A cable chain, 78 mm wide and 35 mm high, feeds a carriage that runs along a beam. Its lower run needs a tray to lie in.

Take the middle of the tray as datum, y along it. Three support arms, each 40 mm wide, come from beneath at y = -300, 0 and 300, with M4 threads at x = ±48. The chain's fixed end sits at y = 331, with M4 inserts at x = ±34, and the chain runs from there toward -y. With the carriage at the end of its travel, the lower run reaches y = -537. Five cables and hoses of up to 10 mm come in from the +y side and need about 100 mm of support before the chain.

Chain and cables weigh up to 3 kg. The chain rolls out and back on every cycle and must not wander off sideways. Indoor use with some oil mist; 300 a year.

A shallow channel does the job: a floor for the chain to lie on and a lip on each side to keep it there. I bend it from 2 mm DC01 sheet, 124 mm wide outside and 910 mm long, with 22 mm lips. Inside it is 120 mm wide, which leaves 21 mm between the chain and each lip. The button heads of the M4 screws over the arms are nearer: 7.6 mm across and 2.2 mm high, they stand 5 mm beside the chain. The links clear them while the chain runs straight; if it drifts further, it rides up on a head, but the lips still keep it in. The lips also stiffen the sheet over the 300 mm between arms and the 155 mm overhangs.

The tray runs 124 mm past the chain's fixed end, which supports the incoming cables. At the other end it stops at y = -455, so up to 82 mm of the lower run hangs free. That is less than two links of 50 mm, and their stops keep them nearly straight. All eight holes are 4.5 mm clearance for M4: six over the arms and two under the chain's end. They are cut with the blank, so two bends and powder coating finish the part.

The model, in build123d:

```python
"""Traverse tray."""

import math
from collections import namedtuple
from build123d import *

RIGHT = (1, 0, 0)
BACK = (0, 1, 0)
FRONT = (0, -1, 0)
UP = (0, 0, 1)
CUT = Mode.SUBTRACT


def grid(first, second):
    return [(a, b) for a in first for b in second]


def both(half, middle=0):
    return middle - half, middle + half


def row(count, pitch, middle=0):
    return [middle + (k - (count - 1) / 2) * pitch for k in range(count)]


Metric = namedtuple("Metric", "pitch core clear head key seat")
METRIC = {3: Metric(0.5, 2.5, 3.4, 5.5, 2.5, 6.5), 4: Metric(0.7, 3.3, 4.5, 7, 3, 7.5), 5: Metric(0.8, 4.2, 5.5, 8.5, 4, 9.5), 6: Metric(1, 5, 6.6, 10, 5, 11),
          8: Metric(1.25, 6.8, 9, 13, 6, 14.5), 12: Metric(1.75, 10.2, 13.5, 18, 10, 20)}
FLANGE_T = 15
TUBE_L = 520
BASE_Z = TUBE_L + 2 * FLANGE_T
BASE_H = 318
BASE_TOP_T = 11
BEAM_H = 91
BEAM_Z = BASE_Z + FLANGE_T + BASE_H + BASE_TOP_T
BEAM_TOP = BEAM_Z + BEAM_H
TRAY_W, TRAY_L, TRAY_LIP, TRAY_Y = 124, 910, 22, -1000
TRAY_ARMS = row(3, 300)
TRAY_SCREWS = both(48)
SHEET = 2
Guide = namedtuple("Guide", "rail_w rail_h screw hole sink height width length body under holes thread")
G20 = Guide(20, 17.5, 5, 6, 8.5, 30, 44, 77.5, 50.5, 4.6, grid(both(18), both(16)), 6)
BLOCK_SEAT = 1
CAR_T = 15
CAR_Z = BEAM_TOP + G20.height - BLOCK_SEAT
DECK = CAR_Z + CAR_T
CHAIN_END_H = 38
CHAIN_END_SCREW = 18
ChainSize = namedtuple("ChainSize", "name width pitch radius sag bent")  # radius and sag: how far its stops let it bend, forward and back; bent: the joints in its loop
WIDE = ChainSize("Wide chain", 78, 50, 90, -1, 6)
Chain = namedtuple("Chain", "name size fixed moving start along across first last")  # first, last: straight links before and after the bend


def chain_span(size):
    return size.pitch / math.tan(math.pi / 2 / size.bent)


def chain_screws(size, middle=0):
    return both(size.width / 2 - 5, middle)


FLOOR_T = 4
Z_CHAIN = Chain("Z chain", WIDE, "frame", "carriage", (176, -687, DECK + FLOOR_T + CHAIN_END_H / 2 - chain_span(WIDE)), FRONT, UP, 16, 2)


def chain_seats(chain):
    """The middle of the screw row of a chain's fixed end and of its moving end."""
    start, along = Vector(chain.start), Vector(chain.along)
    end = start + along * chain.size.pitch * (chain.first - chain.last) + Vector(chain.across) * chain_span(chain.size)
    return start - along * CHAIN_END_SCREW, end - along * CHAIN_END_SCREW


def spots(way, level, points):
    """Places on the face that looks along way at that level; a point is the other two coordinates."""
    k = [abs(v) for v in way].index(1)
    return [Plane((*p[:k], level, *p[k:]), x_dir=BACK if k == 0 else RIGHT, z_dir=way).location for p in points]


def drill(places, d, depth):
    with Locations(*places):
        Cylinder(d / 2, depth, align=(Align.CENTER, Align.CENTER, Align.MAX), mode=CUT)


def clear(places, size, depth):
    drill(places, METRIC[size].clear, depth)


def outline(*corners):
    """A polygon; a corner's third number is its radius."""
    with BuildSketch() as sketch:
        Polygon(*[c[:2] for c in corners], align=None)
        for c in corners:
            if len(c) > 2:
                fillet(sketch.vertices().sort_by_distance((*c[:2], 0))[0], c[2])
    return sketch.sketch


def folded(t, *corners):
    """The section of a bent sheet that lies left of the line; a corner's third number is its inside radius, else t."""
    ways = [(Vector(b[:2]) - Vector(a[:2])).normalized() for a, b in zip(corners, corners[1:])]
    near, far = [], []
    for c, a, b in zip(corners, ways[:1] + ways, ways + ways[-1:]):
        other = Vector(c[:2]) + Vector(-a.Y - b.Y, a.X + b.X) * (t / (1 + a.dot(b)))
        r, turn = c[2] if len(c) > 2 else t, a.cross(b).Z
        near.append((*c[:2], r + t * (turn > 0)) if turn else c[:2])
        far.append((other.X, other.Y, r + t * (turn < 0)) if turn else (other.X, other.Y))
    return outline(*near, *far[::-1])


def prism(sketch, way, span, mode=Mode.ADD):
    """Extrudes a sketch between two levels along RIGHT (y, z), BACK (x, z) or UP (x, y)."""
    plane = {RIGHT: Plane.YZ.offset(min(span)), BACK: Plane.XZ.offset(-min(span)), UP: Plane.XY.offset(min(span))}[way]
    extrude(plane * sketch, abs(span[1] - span[0]), dir=way, mode=mode)


with BuildPart() as p:
    prism(folded(SHEET, (-TRAY_W / 2, TRAY_LIP), (-TRAY_W / 2, 0), (TRAY_W / 2, 0), (TRAY_W / 2, TRAY_LIP)), BACK, both(TRAY_L / 2))
    clear(spots(UP, SHEET, grid(TRAY_SCREWS, TRAY_ARMS) + grid(chain_screws(WIDE), [chain_seats(Z_CHAIN)[0].Y - TRAY_Y])), 4, SHEET)

result = p.part
```
